A micro servo in a prosthetic forearm closes one finger by winding up a braided tendon, 0.6 mm thick. Design the drum for it; 100 a year.

The servo's shaft has a 25-tooth spline, 4.9 mm over the teeth, of which 2.6 mm stands inside your part, measured from its foot. An M2 screw with an 8 mm flange closes the top. The servo gives 0.147 N m for good, 0.42 N m at its limit, and 430 degrees/s under load.

The finger needs 23.4 mm of tendon, and 42 N of lasting pull. It should close in about 0.9 s. The tendon arrives 1.5 mm above the foot.

The drum turns in a round nylon well of 9.9 mm bore. A slack tendon must not escape from the drum, and its end must be easy to renew.

Pull and torque fix the winding radius: 0.147 N m / 42 N = 3.5 mm. With half the tendon's thickness taken off, the core is 6.4 mm in diameter. Closing then takes about 385 degrees, or 0.9 s.

That leaves only about 0.7 mm of wall between the core and the spline's tips, under 0.42 N m, so the spool is turned from 7075 and the spline broached.

The flanges are 9.4 mm in diameter. In the 9.9 mm well the gap is 0.25 mm, less than half the tendon, so a slack turn can't slip out. The groove is 2.4 mm wide and holds four turns side by side, since two spare turns and 385 degrees of closing make 3.07. A groove of 1.8 mm, centred on the tendon's line, would hold only three. The last of the tendon would climb to a second layer, at a radius of up to 4.1 mm, where the lasting pull is only 0.147 N m / 4.1 mm = 36 N, 6 N short. The groove's extra width lies at the top, and both flanges are 0.6 mm thick. With the spare turns laid against the top flange, the next turn lies on the tendon's line, 1.5 mm above the foot.

The tendon's end comes up through a 0.8 mm hole in the top flange and is clamped under the screw's flange, with no knot. Two spare turns on the drum take most of the pull off that clamp.

CAD program (build123d, mm):

```python
"""Spool. The tendon's end comes up through the flange and is clamped under the screw's head; two spare turns lie on the drum."""

import cmath
import math
from build123d import *

SPLINE_D = 4.9
SPLINE_ROOT = 4.4
SPLINE_TEETH = 25
SPOOL_D, SPOOL_CORE, SPOOL_H, SPOOL_FLANGE, SPOOL_GROOVE, SPOOL_PLAY, SPOOL_HOLE = 9.4, 6.4, 3.6, 0.6, 2.4, 0.04, 0.8      # the groove holds four turns side by side, the spare ones at the top
SPOOL_TIE = ((SPOOL_CORE + SPOOL_HOLE) / 2, 0)
MIN = (Align.CENTER, Align.CENTER, Align.MIN)


def outline(points, radius=0, eyes=(), plane=Plane.XZ):
    """A polygon with rounded corners, and round eyes (x, y, radius) added to it."""
    with BuildSketch(plane) as sketch:
        with BuildLine():
            FilletPolyline(*points, radius=radius, close=True) if radius else Polyline(*points, close=True)
        make_face()
        for x, y, r in eyes:
            with Locations((x, y)):
                Circle(r)
    return sketch.sketch


def post(x, y, d, z0, z1):
    return Solid.make_cylinder(d / 2, z1 - z0, Plane((x, y, z0)))


def spline(play=0.0):
    """The corners of the servo's teeth."""
    return [cmath.rect((SPLINE_D, SPLINE_ROOT)[k % 2] / 2 + play, math.pi * k / SPLINE_TEETH) for k in range(2 * SPLINE_TEETH)]


def spline_section(z, play=0.0):
    return outline([(p.real, p.imag) for p in spline(play)], plane=Plane.XY.offset(z))


with BuildPart() as spool:
    Cylinder(SPOOL_D / 2, SPOOL_H, align=MIN)
    with BuildSketch(Plane.XY.offset(SPOOL_FLANGE)):
        Circle(SPOOL_D)
        Circle(SPOOL_CORE / 2, mode=Mode.SUBTRACT)
    extrude(amount=SPOOL_GROOVE, mode=Mode.SUBTRACT)
    extrude(spline_section(0, SPOOL_PLAY), amount=SPOOL_H, dir=(0, 0, 1), mode=Mode.SUBTRACT)
    add(post(*SPOOL_TIE, SPOOL_HOLE, SPOOL_FLANGE + SPOOL_GROOVE, SPOOL_H), mode=Mode.SUBTRACT)

result = spool.part
```
